This part carries a PQ40/40 transformer's winding, core and terminals. Datum: tube axis at the supporting board's top; Z up, X across the terminal rows. Sizes in mm.

- Core: post 14.9 ±0.3; round window 37 ±0.6, from Z 9.65 to 39.15; pair from Z 4.4 to 44.4. Legs: 28 ±0.6 in X, edges from Y ±14 to ±20. Backs: round waist 14.9, then flanks at 19° to Y. May turn 5°.
- Twelve pressed pins, diameter 1.0, at X ±19.05, Y ±7.62, ±12.70, ±17.78, held from Z 4.5 to 7.5. Knurl 1.07 to 1.10, 2.2 long.
- Each pin: 20 N pull; 10 N sideways at Z 3.
- Winding section 210 mm² or more; solid insulation to post and backs 0.8.
- Start lead clear of later layers; other leads leave at the top. Pin 1 marked.
- 130 °C; pins dipped at 350 °C; UL 94 V-0.
- 300,000 a year.

Pins dipped at 350 °C could loosen in a thermoplastic, so I mould this in V-0 phenolic, with two slides forming the winding space.

The bore is 15.5 at mid-length and widens by 0.5° to both mouths. In a 17.7 tube that leaves 0.97 of wall, above the 0.8 limit. Flanges of 35.7 clear the smallest window, 36.4, and give 9.0 × 26.5 = 238 mm². The length of 29.0 leaves the core 0.5 of play.

Slanting walls flank the core's backs. On the pin side they run on 29.5 apart, hold the legs within about 3° and stand 4.5 beyond the pin blocks. A central opening takes the start lead almost to the tube, and slots beside the pins lead wires down to them. V notches in the top flange let other leads out.

The pin holes are 0.99, widest 1.05, so the smallest knurl still bites. They are 3.2 deep, so no pin bottoms. One bevelled block corner marks pin 1.

CAD program (build123d, mm):

```python
"""Body. One moulding with twelve cored pin holes, in black general-purpose phenolic of a UL 94 V-0 bobbin grade.

Drawn upside down, pin side up: Z 0 is at the ends of the top walls, and the board's top is at Z 44.5.
"""

from math import cos, radians, tan
from build123d import *

ROW_X = 38.1 / 2
PITCH = 5.08
PIN_YS = [1.5 * PITCH, 2.5 * PITCH, 3.5 * PITCH]
HOLE_D, HOLE_DEPTH = 0.99, 3.2  # cored just under the wire's size: the shank guides and the knurl grips
LEAD_IN_D = 1.5
BORE_D = 15.5  # at the waist, from which it widens to both mouths
TUBE_D = 17.7
LENGTH = 29.0
FLANGE_D = 35.7
FLANGE_T = 1.25
EAR_X, EAR_Y = 18.6, 12.7
NOTCH_ROOT = 9.7
NOTCH_MOUTH = 10.0
NOTCH_ANGLE = 20
LIP, LIP_W, LIP_T = 0.3, 6.6, 0.6
WALL = 1.3
WING_X = 8.0  # where a wing's inner face would cross the centre line
WING_ANGLE = 19
PAD_R, PAD_Y = 8.1, 3.4
PASSAGE = 29.5
TOP_WALL_H = 5.6
RAMP_X = 13.3
STANDOFF = 4.5
SKIRT = 1.1
BLOCK_X, BLOCK_Y, BLOCK_H = 21.0, 20.0, 5.0
BLOCK_RISE = 0.4
OPENING, OPENING_ROOT = 5.5, 9.4
STEP_Y = 5.2
SLOT_W = 1.8
PIN_1_BEVEL = 2.0
EJECTOR_MARKS = [(15.0, 8.9, 2.0, 0.25), (17.4, 15.2, 1.5, 0.1)]  # x, y, diameter, depth
DRAFT = 0.5
WALL_R, BLEND_R, EDGE_R, CORNER_R = 0.15, 0.2, 0.3, 0.5
KNEE_R, NOTCH_R, ROOT_R = 0.9, 1.7, 2.0
SLOPE = tan(radians(DRAFT))
BACK_X = PASSAGE / 2 + WALL
Z_WAIST = TOP_WALL_H + LENGTH / 2
Z_SEAT = TOP_WALL_H + LENGTH
Z_BLOCK = Z_SEAT + BLOCK_RISE
Z_SKIRT = Z_BLOCK - SKIRT
Z_DECK = Z_BLOCK + BLOCK_H
Z_BOARD = Z_DECK + STANDOFF
QUARTERS = [(1, 1), (1, -1), (-1, -1), (-1, 1)]
PIN_PLACES = [(i * ROW_X, j * y) for i, j in QUARTERS for y in sorted(PIN_YS, reverse=i == j)]


def both_sides(*points):
    """An outline that is symmetric about the X axis, from its corners on the +Y side."""
    return [*points, *[(x, -y) for x, y in reversed(points) if y]]


def corners(plan, *points):
    """The corners of a plan that lie nearest to these points and to their mirror images."""
    return [plan.vertices().sort_by_distance((x, y, 0))[0] for x, y in both_sides(*points)]


def wing(y, behind=0):
    """The point at y on a wing's inner face, or so far behind it."""
    return WING_X + y * tan(radians(WING_ANGLE)) + behind / cos(radians(WING_ANGLE)), y


def slab(x, y):
    """The outline from the centre line out to x, narrowing by the draft of the slide."""
    return both_sides((x, y - (x - BACK_X) * SLOPE), (0, y + BACK_X * SLOPE))


def drafted(plan, z, height, angle=DRAFT):
    """A plan extruded from the level z, its sides leaning in by the angle."""
    with BuildPart() as prism:
        extrude(Pos(Z=z) * plan, height, dir=(0, 0, 1))
        draft(prism.faces().filter_by(Plane.XY, reverse=True), Plane((0, 0, z), z_dir=(0, 0, height)), angle)
    return prism.part


def notch():
    """The V notch through which leads cross a flange."""
    root = NOTCH_ROOT, NOTCH_MOUTH / 2 - (EAR_X - NOTCH_ROOT) * tan(radians(NOTCH_ANGLE))
    with BuildSketch() as plan:
        Polygon(*both_sides((EAR_X, NOTCH_MOUTH / 2), root))
        fillet(corners(plan, root), NOTCH_R)
    return plan.sketch


def bow_tie():
    """The room for the back of a core half, between the wings and their pads."""
    with BuildSketch() as plan:
        Circle(PAD_R)
        Polygon((0, 0), wing(PAD_Y), wing(FLANGE_D / 2), (0, FLANGE_D / 2))
        mirror(about=Plane.YZ)
        mirror(about=Plane.XZ)
        fillet(plan.vertices().filter_by(lambda v: 1 < abs(v.Y) < PAD_R), EDGE_R)
    return plan.sketch


def bay():
    """The room behind a wall, away from the core."""
    knee, root = wing(EAR_Y - WALL, WALL), wing(0, WALL)
    with BuildSketch() as plan:
        Polygon(*both_sides((BLOCK_X, EAR_Y - WALL), knee, root))
        fillet(corners(plan, root), ROOT_R)
        fillet(corners(plan, knee), EDGE_R)
    return plan.sketch


def core_seat():
    """The room between the pin-side walls: the bow tie, widened at both ends for the core's outer legs."""
    with BuildSketch() as plan:
        add(bow_tie())
        with Locations(*both_sides((0, EAR_Y + BLOCK_Y / 2))):
            Rectangle(PASSAGE, BLOCK_Y)
        for side in (1, -1):
            fillet(corners(plan, (side * wing(EAR_Y)[0], EAR_Y)), KNEE_R)
            fillet(corners(plan, (side * PASSAGE / 2, EAR_Y)), CORNER_R)
    return drafted(plan.sketch, Z_SKIRT, Z_BOARD - Z_SKIRT, -DRAFT)


def half_spool():
    """Half of the tube and flanges. The winding faces fall away from the seam where the slides meet."""
    with BuildSketch() as eared:
        Circle(FLANGE_D / 2)
        split(bisect_by=Plane.YZ)
        Polygon(*slab(EAR_X, EAR_Y))
        add(notch(), mode=Mode.SUBTRACT)
        fillet(corners(eared, wing(EAR_Y), (EAR_X, EAR_Y), (EAR_X, NOTCH_MOUTH / 2)), CORNER_R)
    with BuildSketch() as trimmed:  # notched alike, and cut off under the pin blocks
        Circle(FLANGE_D / 2)
        Polygon(*slab(BACK_X, BLOCK_Y), mode=Mode.INTERSECT)
        add(notch(), mode=Mode.SUBTRACT)
        fillet(trimmed.vertices().group_by(Axis.X)[-1], CORNER_R)
    section = Plane.XZ.shift_origin((0, 0, Z_WAIST))
    half_width = LENGTH / 2 - FLANGE_T
    mouth = BORE_D / 2 + LENGTH / 2 * SLOPE, LENGTH / 2
    with BuildPart() as spool:
        extrude(Pos(Z=TOP_WALL_H) * eared.sketch, FLANGE_T)
        extrude(Pos(Z=Z_SEAT) * trimmed.sketch, -FLANGE_T)
        with BuildSketch(section):
            Polygon(*both_sides((BLOCK_X, half_width + BLOCK_X * SLOPE), (0, half_width)))
        extrude(amount=BLOCK_Y, both=True, mode=Mode.SUBTRACT)
        flats = spool.faces().filter_by(lambda f: abs(f.normal_at().Z) > 0.9).sort_by(Axis.Z)[1:]
        fillet(flats.edges().filter_by_position(Axis.X, 1, BLOCK_X), EDGE_R)
        with Locations((0, 0, Z_WAIST)):
            Cylinder(TUBE_D / 2, LENGTH, rotation=(0, 0, 90))
        split(bisect_by=Plane.YZ)
        tube = spool.faces().filter_by(GeomType.CYLINDER).sort_by(SortBy.AREA)[-1]
        fillet(tube.edges().filter_by(GeomType.LINE, reverse=True), CORNER_R)
        with BuildSketch(section) as bore:
            Polygon(*both_sides((BORE_D / 2, 0), mouth, (TUBE_D / 2, LENGTH / 2), (0, LENGTH)))
            fillet(corners(bore, mouth), CORNER_R)
        revolve(axis=Axis.Z, mode=Mode.SUBTRACT)
    return spool.part


def top_wall():
    """A wall on the eared flange. One end is square; the other ramps down to its ear at 45 degrees."""
    with BuildSketch() as plan:
        Polygon(*slab(EAR_X, EAR_Y))
        add([bow_tie(), bay()], mode=Mode.SUBTRACT)
        fillet(corners(plan, wing(EAR_Y)), KNEE_R)
        fillet(corners(plan, (EAR_X, EAR_Y - WALL), (EAR_X, EAR_Y))[:3], CORNER_R)
    with BuildPart() as wall:
        add(drafted(plan.sketch, TOP_WALL_H, -TOP_WALL_H))
        fillet(wall.edges().group_by(Axis.Z)[0], WALL_R)
        extrude(Pos(Z=TOP_WALL_H) * plan.sketch, CORNER_R)
        with BuildSketch(Plane.XZ):
            Polygon((RAMP_X - 1, -1), (BLOCK_X, -1), (BLOCK_X, BLOCK_X - RAMP_X))
        extrude(amount=BLOCK_Y, mode=Mode.SUBTRACT)
    return wall.part


def pin_blocks(has_pin_1):
    """The two blocks of a pin row, with their lead slots and the lead opening between them."""
    root = OPENING_ROOT, OPENING / 2 - (ROW_X - OPENING_ROOT) * SLOPE
    with BuildSketch() as plan:
        Polygon(*slab(BLOCK_X, BLOCK_Y))
        if has_pin_1:
            chamfer(corners(plan, (BLOCK_X, BLOCK_Y))[0], PIN_1_BEVEL)
        Polygon(*both_sides((BLOCK_X, STEP_Y), (ROW_X, STEP_Y), (ROW_X, OPENING / 2), root), mode=Mode.SUBTRACT)
        with Locations(*both_sides(*[(BLOCK_X, y + PITCH / 2) for y in PIN_YS[:2]])):
            Rectangle(2 * (BLOCK_X - ROW_X), SLOT_W, mode=Mode.SUBTRACT)
        fillet(plan.vertices().filter_by(lambda v: v.X > BACK_X), CORNER_R)
        fillet(corners(plan, root), ROOT_R)
    with BuildPart() as blocks:
        extrude(Pos(Z=Z_SKIRT) * plan.sketch, SKIRT + BLOCK_H)
        split(bisect_by=Plane((BACK_X, 0, Z_BLOCK), z_dir=(-SLOPE, 0, 1)))
        rims = blocks.edges().filter_by(Axis.Z, reverse=True)
        fillet(rims.filter_by(lambda e: e.center().X > 1), EDGE_R)
    return blocks.part


def terminal_side(has_pin_1):
    """A row of pin blocks, with the skirt that ties it to the flange and the wall that stands on the board."""
    with BuildSketch() as skirt:
        Polygon(*slab(BACK_X, BLOCK_Y))
        add(notch(), mode=Mode.SUBTRACT)
        fillet(skirt.vertices().group_by(Axis.X)[-1], CORNER_R)
    with BuildSketch() as standoff:
        Polygon(*slab(BACK_X, BLOCK_Y - WALL_R))
        add(bay(), mode=Mode.SUBTRACT)
        fillet(standoff.vertices().group_by(Axis.X)[-1], CORNER_R)
    with BuildPart() as side:
        extrude(Pos(Z=Z_SKIRT) * skirt.sketch, SKIRT + CORNER_R)
        fillet(side.edges().group_by(Axis.Z)[0], EDGE_R)
        add(pin_blocks(has_pin_1))
        add(drafted(standoff.sketch, Z_DECK - EDGE_R, STANDOFF + EDGE_R))
        add(core_seat(), mode=Mode.SUBTRACT)
        fillet(side.edges().group_by(Axis.Z)[-1], WALL_R)
    return side.part


def wing_blends():
    """The blends between the four wings and the flat of the pin-side flange."""
    seat = split(core_seat(), Plane.XY.offset(Z_SEAT), mode=Mode.PRIVATE)
    with BuildPart() as blends:
        with BuildSketch(Plane.XY.offset(Z_SEAT)):
            Circle(FLANGE_D / 2 - 2 * EDGE_R)
            Circle(PAD_R + ROOT_R, mode=Mode.SUBTRACT)
        extrude(amount=2 * BLEND_R)
        add(seat, mode=Mode.INTERSECT)
        add(seat.fillet(BLEND_R, seat.edges().group_by(Axis.Z)[0]), mode=Mode.SUBTRACT)
    return blends.part


with BuildPart() as body:
    add([half_spool(), top_wall()])
    mirror(about=Plane.YZ)
    add(terminal_side(has_pin_1=True))
    mirror(terminal_side(has_pin_1=False), Plane.YZ)
    add(wing_blends())
    with Locations(*[(x, y, Z_DECK) for x, y in PIN_PLACES]):
        CounterSinkHole(HOLE_D / 2, LEAD_IN_D / 2, HOLE_DEPTH, counter_sink_angle=90)
    for x, y, d, depth in EJECTOR_MARKS:
        with Locations(*[(i * x, j * y, Z_DECK) for i, j in QUARTERS]):
            Hole(d / 2, depth)
    with BuildSketch(Plane.XY.offset(TOP_WALL_H)):
        with Locations(*both_sides((EAR_X, (NOTCH_MOUTH / 2 + EAR_Y) / 2))):
            RectangleRounded(2 * LIP, LIP_W, WALL_R)
    extrude(amount=LIP_T)

result = body.part
```
